Inside a pool cleaner, a loose valve wedge has to shut two ports in turn, several times a second, driven only by the water. Measured from its pivot axis, the chamber has a notch of radius 6.5 mm and two flat seats tangent to it, each 20 degrees from the middle line. Each seat has an oval port, 55 long and about 21 wide, from 5 to 60 mm along the seat. The side walls stand 21.7 mm either side of the middle at the pivot and open by 0.6 degrees each away from it; they bend a few tenths under suction. Curved rails at radius 64.5 keep the wedge in the notch. The open port must pass dirt of 11 mm at its far end, and suction reaches 0.3 bar in chlorinated, sandy water. We need 30,000 a year.

The wedge must seal, yet let go again. If a whole flat face sealed, suction would hold all of it. So each face carries an oval pad, 60 by 25.6 mm, which covers the port with about 1.3 mm to spare at the tightest place, and the face round it falls back by 3 degrees to let water in behind.

The angle between the pads leaves 11 degrees of swing, or 60 × 2 × sin 5.5° = 11.5 mm at the port's far end. A knuckle of radius 6.25 rocks in the notch, and the round end at radius 64 runs on the rails. The sides keep 1 mm from the walls for sand and bending.

I mould it in a hard polyether TPU, which takes chlorinated water and endless knocks. Both sides are cored out to a 2 mm middle web with 2 mm walls, up to 5 mm behind the pads, and a cross rib, so it stays light and cools faster. The mould parts at the web, and the gate sits on the round end, off both pads.

The model, in CadQuery:

```python
"""Flapper."""

from math import acos, cos, degrees, radians, sin, tan
import cadquery as cq

LEAST_DRAFT = 0.6
RIB = 1.6
VEE = 20
NOTCH_R = 6.5
CHAMBER_HALF = 22.4
FLAPPER_R, SWING, KNUCKLE_R, FLAPPER_WALL = 64, 11, 6.25, 2
FLAPPER_HALF = 20.6  # at the pivot; 1 mm a side is left for sand, and for the walls to give under suction
RELIEF = 3  # degrees by which a face falls behind its pad
SEAL_AT, SEAL_SIZE = 32.4, (30, 12.8)  # the pad's middle, along the face; half its length and width
SEAL_ANGLE = VEE - SWING / 2 + degrees((NOTCH_R - KNUCKLE_R) / FLAPPER_R)  # from the wedge's middle line


def slope(angle):
    return tan(radians(angle))


def polar(r, angle):
    return r * cos(radians(angle)), r * sin(radians(angle))


def flapper_outline(half, inset=0.0):
    """A wedge about the pivot, hanging along -y, whose faces lean out by half."""
    r, far = KNUCKLE_R - inset, FLAPPER_R - inset
    x, y = polar(r, half)
    end_x, end_y = polar(far, half - degrees(acos(r / far)))
    outline = (
        cq.Workplane("XY")
        .moveTo(-x, y)
        .threePointArc((0, r), (x, y))
        .lineTo(end_x, end_y)
        .threePointArc((0, -far), (-end_x, end_y))
        .close()
    )
    return cq.Sketch().face(outline.val())


def flapper_wedge(half):
    """The outline made solid, drafted both ways from the middle."""
    side = cq.Workplane("XZ").placeSketch(flapper_outline(half)).extrude(CHAMBER_HALF, taper=LEAST_DRAFT)
    return side.mirror("XZ", union=True)


def flapper_pockets():
    """Each side is cored out down to a middle web."""
    outline = (
        flapper_outline(SEAL_ANGLE - RELIEF, FLAPPER_WALL)
        .push([(0, -0.55 * FLAPPER_R)])
        .rect(FLAPPER_R, RIB + 0.4, mode="s")
        .reset()
        .vertices("not >Y")
        .fillet(FLAPPER_WALL)
    )
    return (
        cq.Workplane("XZ")
        .workplane(offset=CHAMBER_HALF)
        .placeSketch(outline)
        .extrude(FLAPPER_WALL / 2 - CHAMBER_HALF, taper=LEAST_DRAFT)
        .faces(">Y")
        .edges()
        .fillet(FLAPPER_WALL / 2)
    )


def flapper_seal():
    """The oval pad that shuts one port."""
    x, z = polar(1, SEAL_ANGLE)
    return (
        cq.Workplane(cq.Plane(origin=(0, 0, 0), xDir=(z, 0, -x), normal=(x, 0, z)))
        .center(SEAL_AT, 0)
        .ellipse(*SEAL_SIZE)
        .extrude(2 * KNUCKLE_R)
        .intersect(flapper_wedge(SEAL_ANGLE))
    )


# its sides follow the chamber's walls
top, bottom = KNUCKLE_R + 1, -FLAPPER_R - 1
sides = (
    cq.Workplane("YZ", origin=(-FLAPPER_R, 0, 0))
    .polyline([(side * (FLAPPER_HALF - z * slope(LEAST_DRAFT)), z) for side, z in ((1, bottom), (1, top), (-1, top), (-1, bottom))])
    .close()
    .extrude(2 * FLAPPER_R)
)

seal = flapper_seal()
pockets = flapper_pockets()

result = (
    flapper_wedge(SEAL_ANGLE - RELIEF)
    .intersect(sides)
    .union(seal)
    .union(seal.mirror("YZ"))
    .cut(pockets)
    .cut(pockets.mirror("XZ"))
)
```
